- Finger trigger of a pistol-grip air tool; it pushes a throttle valve straight back.
- Datum: the valve stem's axis and the plane of the trigger's back face at rest; distances forward unless stated.
- Stem: steel, 4.96 mm, ending 5.8 mm forward, with a 1.5 mm cross hole 3 mm forward.
- Pocket in the handle: 14.8 mm wide, 22.3 mm high, corners of 2.9 mm radius. Its floor is 2.5 mm behind the datum and is the end stop. The top 5.8 mm of the pocket, with fully rounded ends, goes on to 5.8 mm behind the datum. A 13.46 mm brass bush round the stem ends level with the floor, and stands up to 1.4 mm into this deeper part from below.
- Force: 20 N from one gloved finger, often off centre. The stem is round and doesn't stop the trigger twisting.
- Oil, shop temperatures, drops.
- 2,000 a year, with money for one small mould.

One small injection mould makes this in a single shot, in PA6 with 30% glass, which stands oil and knocks. Only the 1.5 mm pin hole is drilled afterwards.

The body is 14 × 21.5 mm, which leaves 0.4 mm all round in the pocket. The finger rests in a hollow of 14 mm radius, 8.6 mm ahead of the back face at its lowest point.

A finger pressing off centre would twist the trigger on the round stem until it caught the pocket's edge. So its top wall runs on 2.5 mm behind the back face and slides in the deeper part of the pocket, with 0.15 mm of play. At full travel it still has 0.8 mm behind it, room for the moulding gate's stub on its end. The upper of the two pockets below runs on through it, so it passes the brass bush with 0.7 mm to spare.

From behind, two pockets core the trigger out to 2 mm outer walls, so it shrinks more evenly than a solid block. Between them a solid band holds the 5.1 mm stem hole, 6 mm deep. Beside the hole the band is still 4.45 mm thick, so its flanks will sink a little, which only widens their gap in the pocket.

The model, in FreeCAD:

```python
"""Trigger. Z runs rearward along the stem's axis from the back face, so distances forward are negative; Y is up."""

import math

import FreeCAD as App
import Part
from FreeCAD import Vector

SLIP = 0.1
TRIGGER_W = 14
TRIGGER_H = 21.5
TRIGGER_R = 2.5
TRIGGER_WAIST = 8.6
FINGER_R = 14
TRIGGER_PIN_X = -3
TRIGGER_PIN_D = 1.5  # under a third of the valve's stem
TRIGGER_PLAY, TRIGGER_WALL, STEM_IN = 0.4, 2, 6
GUIDE_L, GUIDE_PLAY = 2.5, 0.15  # the trigger's top wall runs on in a slot of the handle, and keeps it square to its pocket
STEM_D = 5

DRAFT = math.radians(1)


def guide_slot(play=0.0):
    """The top of the trigger's pocket, which is cut deeper; with play, what slides in it."""
    r = TRIGGER_R + TRIGGER_PLAY - play
    x = TRIGGER_W / 2 - TRIGGER_R
    y = TRIGGER_H / 2 - TRIGGER_R
    return Part.Face(Part.Wire([
        Part.makeLine(Vector(-x, y - r, 0), Vector(x, y - r, 0)),
        Part.Arc(Vector(x, y - r, 0), Vector(x + r, y, 0), Vector(x, y + r, 0)).toShape(),
        Part.makeLine(Vector(x, y + r, 0), Vector(-x, y + r, 0)),
        Part.Arc(Vector(-x, y + r, 0), Vector(-x - r, y, 0), Vector(-x, y - r, 0)).toShape(),
    ]))


def rounded_rect(width, height, radius, y, z=0):
    dx, dy = width / 2 - radius, height / 2 - radius
    centres = [(dx, y + dy), (-dx, y + dy), (-dx, y - dy), (dx, y - dy)]
    arcs = [
        Part.makeCircle(radius, Vector(cx, cy, z), Vector(0, 0, 1), 90 * i, 90 * i + 90)
        for i, (cx, cy) in enumerate(centres)
    ]
    edges = []
    for arc, following in zip(arcs, arcs[1:] + arcs[:1]):
        start = arc.valueAt(arc.LastParameter)
        end = following.valueAt(following.FirstParameter)
        edges += [arc, Part.makeLine(start, end)]
    return Part.Wire(edges)


def trigger_outside():
    lean = FINGER_R * math.tan(DRAFT)
    top = TRIGGER_H / 2
    tip_r = 3

    # centre of the tip's round, which touches the leaning side and the finger's arc
    finger_z = -TRIGGER_WAIST - FINGER_R
    t = math.tan(DRAFT)
    k = top - tip_r / math.cos(DRAFT)
    a = 1 + t**2
    b = k * t - finger_z
    c = k**2 + finger_z**2 - (FINGER_R + tip_r) ** 2
    tip_z = (-b + math.sqrt(b**2 - a * c)) / a
    tip_y = k + tip_z * t

    # where it touches them
    side_y = tip_y + tip_r * math.cos(DRAFT)
    side_z = tip_z - tip_r * math.sin(DRAFT)
    ratio = FINGER_R / (FINGER_R + tip_r)
    arc_y = tip_y * ratio
    arc_z = finger_z + (tip_z - finger_z) * ratio

    def arc(*points):
        return Part.Arc(*[Vector(0, y, z) for y, z in points]).toShape()

    outline = Part.Wire([
        Part.makeLine(Vector(0, -top, 0), Vector(0, top, 0)),
        Part.makeLine(Vector(0, top, 0), Vector(0, side_y, side_z)),
        arc((side_y, side_z), (tip_y, tip_z - tip_r), (arc_y, arc_z)),
        arc((arc_y, arc_z), (0, -TRIGGER_WAIST), (-arc_y, arc_z)),
        arc((-arc_y, arc_z), (-tip_y, tip_z - tip_r), (-side_y, side_z)),
        Part.makeLine(Vector(0, -side_y, side_z), Vector(0, -top, 0)),
    ])
    side = Part.Face(outline).extrude(Vector(2 * TRIGGER_W, 0, 0))
    side.translate(Vector(-TRIGGER_W, 0, 0))

    front = Part.Face(Part.makePolygon([
        Vector(-TRIGGER_W / 2, -TRIGGER_H, 0),
        Vector(TRIGGER_W / 2, -TRIGGER_H, 0),
        Vector(TRIGGER_W / 2 - lean, -TRIGGER_H, -FINGER_R),
        Vector(-TRIGGER_W / 2 + lean, -TRIGGER_H, -FINGER_R),
        Vector(-TRIGGER_W / 2, -TRIGGER_H, 0),
    ])).extrude(Vector(0, 2 * TRIGGER_H, 0))

    body = side.common(front)
    edges = [e for e in body.Edges if abs(e.CenterOfMass.x) > 1 and e.CenterOfMass.z < -1]
    return body.makeFillet(TRIGGER_R, edges)


def trigger_moulding():
    rib = STEM_D + 2 * TRIGGER_WALL - 0.6
    pocket_w = TRIGGER_W - 2 * TRIGGER_WALL
    pocket_end = TRIGGER_H / 2 - TRIGGER_WALL
    pocket_h = pocket_end - rib / 2
    pocket_y = (pocket_end + rib / 2) / 2
    depth = STEM_IN + 0.8
    inset = depth * math.tan(DRAFT)

    pockets = []
    for y in (-pocket_y, pocket_y):
        floor = rounded_rect(pocket_w - 2 * inset, pocket_h - 2 * inset, 1 - inset, y, -depth)
        mouth = rounded_rect(pocket_w, pocket_h, 1, y)
        pocket = Part.makeLoft([floor, mouth], True, True)
        floor_edges = [e for e in pocket.Edges if e.CenterOfMass.z < -depth + 0.1]
        pockets.append(pocket.makeFillet(0.6, floor_edges))

    opening = Part.Face(rounded_rect(pocket_w, pocket_h, 1, pocket_y))
    guide = (
        guide_slot(GUIDE_PLAY)
        .extrude(Vector(0, 0, GUIDE_L))
        .cut(opening.extrude(Vector(0, 0, GUIDE_L)))
    )
    stem = Part.makeCylinder((STEM_D + SLIP) / 2, STEM_IN, Vector(0, 0, -STEM_IN))
    return (
        trigger_outside()
        .cut(pockets[0])
        .cut(pockets[1])
        .fuse(guide)
        .removeSplitter()
        .cut(stem)
    )


pin = Part.makeCylinder(
    TRIGGER_PIN_D / 2, TRIGGER_W, Vector(-TRIGGER_W / 2, 0, TRIGGER_PIN_X), Vector(1, 0, 0)
)

result = trigger_moulding().cut(pin).removeSplitter()
Part.show(result)
```
